- Job: join a 16 mm tube to its folding pivot. A quadcopter has six such joints, four arms and two legs, all to use one part.
- Datum: the pivot axis, with the tube's axis square to it.
- Turns on a 5 mm post between two flat walls 21 mm apart, up to 73°, by hand.
- The tube starts 12 mm from the pivot. A clip on the tube begins at 32 mm.
- A 4 mm pin, parallel to the pivot, crosses the tube at 18 mm.
- In the arms, three 3 mm wires, stacked along the pivot's direction, leave the tube and pass the post.
- Arm load: 35 N along the pivot's direction, 287 mm out, which the walls must take.
- Leg load: 420 N on the pin in a hard landing.
- 0 to 35 °C, dust. 3,000 a year.

At 3,000 a year, a part with a socket, a fork and flats is worth a mould. PA6-GF30 is stiff enough and runs on the post without grease.

The flats are 20.9 mm apart, so 0.1 mm of play remains between the walls. They run about 36 mm along the part. Were the part rigid, the thrust would thus press the mouth on one wall with 35 x 293 / 36 = 285 N, and a lug's end on the other with 250 N. But that would bend the lug, 12 x 4.5 mm and 16 mm long, by 250 x 16³ / (3 x 6,000 x 91) = 0.6 mm, six times the play. The other wall thus bears near the lug's root, about 20 mm from the mouth, and the force at the mouth can reach 35 x 277 / 20 = 485 N, which the walls must take.

The 16.2 mm socket holds 18.5 mm of tube for bonding, widens slightly toward its mouth and has a shoulder at 12 mm. Its round body is 20.2 mm, for a wall of about 2 mm. It ends at 30.5 mm, short of the clip.

Two lugs with 5.2 mm eyes stand 11.9 mm apart at their root. The wire stack is about 9 mm high and leaves between them.

The mould opens along the pivot, with one side core for the socket and one for the fork. The lugs have 1° of draft. The pin's hole is 4.2 mm.

The part in CadQuery (millimetres):

```python
"""Root sleeve."""

from math import radians, tan
import cadquery as cq

DRAFT = 1
HUB_GAP = 21
SLEEVE_D, SLEEVE_H, SLEEVE_END = 20.2, HUB_GAP - 0.1, 30.5  # its flats bear on the plates before thrust has lifted the tube 0.1 in its clip
SLEEVE_MOUTH, TUBE_START = 10, 12
SLEEVE_BORE, SLEEVE_EYE = 16.2, 5.2
LUG_W, LUG_T, LUG_BLEND, WIRE_WAY = 12, 4.5, 1, 13.6
PIN_AT = 18
PIN_HOLE = 4.2


def sleeve_socket():
    """The tube's socket, with a lead-in and a shoulder for its end."""
    r = SLEEVE_BORE / 2
    section = [(SLEEVE_MOUTH, 0), (SLEEVE_MOUTH, WIRE_WAY / 2), (TUBE_START, WIRE_WAY / 2 + 0.1), (TUBE_START, r - 0.05),
               (SLEEVE_END - 0.5, r + 0.12), (SLEEVE_END, r + 0.6), (SLEEVE_END, 0)]
    return cq.Workplane("XY").polyline(section).close().revolve(360, (0, 0, 0), (1, 0, 0))


def sleeve_fork():
    """The room between the lugs, where the wires leave."""
    z, reach = SLEEVE_H / 2 - LUG_T, SLEEVE_MOUTH + LUG_W
    open_z = z + reach * tan(radians(DRAFT))
    section = [(SLEEVE_MOUTH, z), (-LUG_W, open_z), (-LUG_W, -open_z), (SLEEVE_MOUTH, -z)]
    room = cq.Workplane("XZ").polyline(section).close().extrude(SLEEVE_D, both=True)
    return room.faces(">X").edges("|Y").fillet(LUG_BLEND)


lugs = (
    cq.Workplane("XY")
    .moveTo(0, -LUG_W / 2)
    .lineTo(SLEEVE_END, -LUG_W / 2)
    .lineTo(SLEEVE_END, LUG_W / 2)
    .lineTo(0, LUG_W / 2)
    .threePointArc((-LUG_W / 2, 0), (0, -LUG_W / 2))
    .close()
    .extrude(SLEEVE_H / 2, taper=DRAFT)
    .mirror("XY", union=True)
)
barrel = cq.Workplane("YZ").workplane(offset=SLEEVE_MOUTH).circle(SLEEVE_D / 2).extrude(SLEEVE_END - SLEEVE_MOUTH)
eye = cq.Workplane("XY").circle(SLEEVE_EYE / 2).extrude(SLEEVE_H, both=True)
pin_hole = cq.Workplane("XY").center(PIN_AT, 0).circle(PIN_HOLE / 2).extrude(SLEEVE_H, both=True)

result = lugs.union(barrel).cut(sleeve_socket()).cut(sleeve_fork()).cut(eye).cut(pin_hole)
```
